- 40,000 a year, for the cam levers of a hose coupling used outdoors in wet and oil.
- Each pin carries one lever between two cast aluminium ears. Measured from the outer face of the entry-side ear, the ears run from 0 to 11.85 mm and from 22.65 to 34.5 mm.
- Both ears are reamed 6.5 mm in line; the entry side has a 7 mm countersink.
- The lever is 10 mm thick, sits midway in the gap, has a 6.6 mm bore and turns 102.5° by hand.
- Load from the lever: 3.25 kN in use, 4.4 kN at proof, across the pin, with no permanent bend.
- The pin must not work out or turn in the ears, and nothing may stand proud to snag a glove.

Bending decides the material. With each reaction taken 1 mm inside its ear, the proof moment is 2,185 N × 3.9 mm = 8.5 N·m. On a 6.45 mm shank that is 324 MPa. Cold-drawn stainless 304 yields at about 450 and does not rust; the annealed grade would bend.

The shank slips through both 6.5 mm holes and leaves the lever free. A straight knurl of 18 teeth holds it, over the last 5 mm only, so it bites in the outer part of the entry-side ear and the lever runs on smooth metal. The crests stand 0.15 mm above the shank, and the grooves sink as far below it. The knurl can therefore be rolled up from plain wire after the blank is cut and chamfered.

Both ends have a 0.6 mm chamfer, to lead in and to leave no sharp edge. At 34.5 mm long, the pin ends flush.

CAD program (CadQuery, mm):

```python
"""Pivot pin. Along z, the knurled end on z = 0."""

from math import pi
import cadquery as cq

PIN_HOLE = 6.5
EAR_W = 34.5
PIN_D, KNURL_H, KNURL_L = PIN_HOLE - 0.05, 0.15, 5  # crests rise above the shank as far as the grooves sink
PIN_CHAMFER, KNURL_TEETH, KNURL_LAND = 0.6, 18, 0.1

pin = (
    cq.Workplane("XY")
    .circle(PIN_D / 2 + KNURL_H)
    .extrude(KNURL_L)
    .faces(">Z")
    .workplane()
    .circle(PIN_D / 2)
    .extrude(EAR_W - KNURL_L)
    .faces("<Z or >Z")
    .edges()
    .chamfer(PIN_CHAMFER)
)

half_gap = (pi * PIN_D / KNURL_TEETH - KNURL_LAND) / 2
groove = (
    cq.Workplane("XY")
    .polyline([(-2 * KNURL_H, 0), (0, -half_gap), (KNURL_H, 0), (0, half_gap)])
    .close()
    .extrude(KNURL_L)
    .val()
)
# straight knurl
grooves = (
    cq.Workplane("XY")
    .polarArray(PIN_D / 2 + KNURL_H, 0, 360, KNURL_TEETH)
    .eachpoint(lambda loc: groove.moved(loc))
)

result = pin.cut(grooves)
```
